- Base bar of a chair's hinged left arm frame. It carries two posts and rests on the seat's edge when the arm is up.
- Datum: middle of the underside; X forward, Y outward, Z up.
- Front post: upright at X 146.5. Its 23.9 mm foot fills Z 0 to 35; its 22 mm shank is passed up from below.
- Back post: 23.9 mm foot, leaning back 15°, axis through X −142.6 at Z 0, held up to Z 35.
- Hinge leaves: flat against Y 24, centred at X ±128. Each has two holes at Z 21, 21 mm either side of its centre, for 4.2 mm screws that go 36 mm in.
- Support below: a rail 400 mm long.
- Loads: 320 N inward on the back post, 277 mm along its axis from the bar's top; 1.6 kN down at the rear hinge.
- 5,000 a year; sleeves and hands brush past it.

Two deep post sockets decide the section. Beech bar, 48 mm wide and 35 mm high, leaves 12 mm of wood on each side of a 24 mm hole and holds the posts over nearly its full height. The length is 400 mm, to match the rail.

Both holes go right through. The front one has to, because its post comes up from below. The rear one is bored at 15°.

The hinge pilots are 3.2 mm across and 38 mm deep, which leaves 10 mm to the inner face. The outermost screw of each hinge lines up with a post, so it passes through the post's foot and locks it as well. At the rear hinge two screws share 1.6 kN, 800 N each, across their shanks.

The bar is sawn, rounded over and bored. Top edges are R6 and upright corners R7, for hands and clothing. The underside has R2 edges where it lies on the cloth.

The part in CadQuery (millimetres):

```python
"""Left runner."""

import math

import cadquery as cq

RAIL_L = 400
EASE = 2
RUNNER_Z, RUNNER_W, RUNNER_H, RUNNER_R, RUNNER_CORNER = 458, 48, 35, 6, 7
FRONT_X = 146.5
BACK_X, RAKE = -152, 15
FOOT_D = 24
HINGE_X = 128
HINGE_Z = 452
SCREW_X = 21
SCREW_AT = 27
RUNNER_SCREW = 38
RUNNER_PILOT = 3.2
PILOT_Z = HINGE_Z + SCREW_AT - RUNNER_Z
RUNNER_PILOTS = [(x + dx, PILOT_Z) for x in (-HINGE_X, HINGE_X) for dx in (-SCREW_X, SCREW_X)]  # two are drilled on through the glued posts

runner = (
    cq.Workplane("XY")
    .box(RAIL_L, RUNNER_W, RUNNER_H, centered=(True, True, False))
    .edges("|Z").fillet(RUNNER_CORNER)
    .faces(">Z").edges().fillet(RUNNER_R)
    .faces("<Z").edges().fillet(EASE)
)

front_foot = cq.Workplane("XY", origin=(FRONT_X, 0, 0)).circle(FOOT_D / 2).extrude(RUNNER_H)

rake = math.radians(RAKE)
post_plane = cq.Plane(
    origin=(BACK_X, 0, RUNNER_H),
    xDir=(math.cos(rake), 0, math.sin(rake)),
    normal=(-math.sin(rake), 0, math.cos(rake)),
)
back_foot = cq.Workplane(post_plane).circle(FOOT_D / 2).extrude(2 * RUNNER_H, both=True)

pilots = (
    cq.Workplane("XZ", origin=(0, RUNNER_W / 2, 0))
    .pushPoints(RUNNER_PILOTS)
    .circle(RUNNER_PILOT / 2)
    .extrude(RUNNER_SCREW)
)

result = runner.cut(front_foot).cut(back_foot).cut(pilots)
```
